The upper guide bar of a 4,060 mm gantry beam must be screwed to the beam's welded front, which is only 5 mm thick and bowed by its seams. The bar is 16 mm thick, and its back has to stand 12 mm in front of the beam's face, with some of that left for adjustment at each screw. Fourteen M8 x 25 screws lie on a line 20 mm below the beam's top, 300 mm apart and centred on its length. They carry two carriages of 41 kg and a drive's peak thrust of 3,000 N along the bar. The shop's milling table takes 2 m. One is needed for each of 40 beams a year.

Five millimetres of bowed wall give neither a good thread nor a straight seat. The first needs added thickness, and the second can't be had by milling, since the beam is twice as long as the table. So the pad only provides threads, and packs under the bar make it straight.

It is a 50 x 10 mm flat bar of S235, sawn to the full 4,060 mm and welded on. Of the 12 mm gap, 10 are pad and 2 are left for a shim at each screw. A screw then reaches 25 − 16 − 2 = 7 mm into the pad. At peak thrust each carries 3,000 / 14 = 214 N, which the clamped joint takes by friction.

The row of threads lies 15 mm above the pad's middle. They are drilled and tapped after welding, so that heat doesn't pull the pitch out. The drill goes on through the beam's wall: if the hole ended there, a tap's lead of three pitches would leave only 10 − 3 × 1.25 = 6.25 mm of full thread for the screw's 7.

CAD program (CadQuery, mm):

```python
"""Upper pad.

x = 0 is the middle of its length, y = 0 its front face, with the beam toward +y, and z = 0 its mid-height, 35 below the beam's top.
UPPER_GUIDE_Z and UPPER_PAD_Z are the heights of the bar's and the pad's middles above the floor.
"""

import cadquery as cq

BEAM_L = 4060
UPPER_GUIDE_Z = 1145
GUIDE_SCREW_Z = 25
PAD_H = 50
PAD_T = 10
UPPER_PAD_Z = 1105
GUIDE_SCREW_PITCH, GUIDE_SCREW_COUNT = 300, 14

screw_z = UPPER_GUIDE_Z - GUIDE_SCREW_Z - UPPER_PAD_Z

pad = (
    cq.Workplane("XZ")
    .rect(BEAM_L, PAD_H)
    .extrude(-PAD_T)
    .faces("<Y")
    .workplane(origin=(0, 0, screw_z))
    .rarray(GUIDE_SCREW_PITCH, 1, GUIDE_SCREW_COUNT, 1)
    .hole(8)
)

result = pad
```
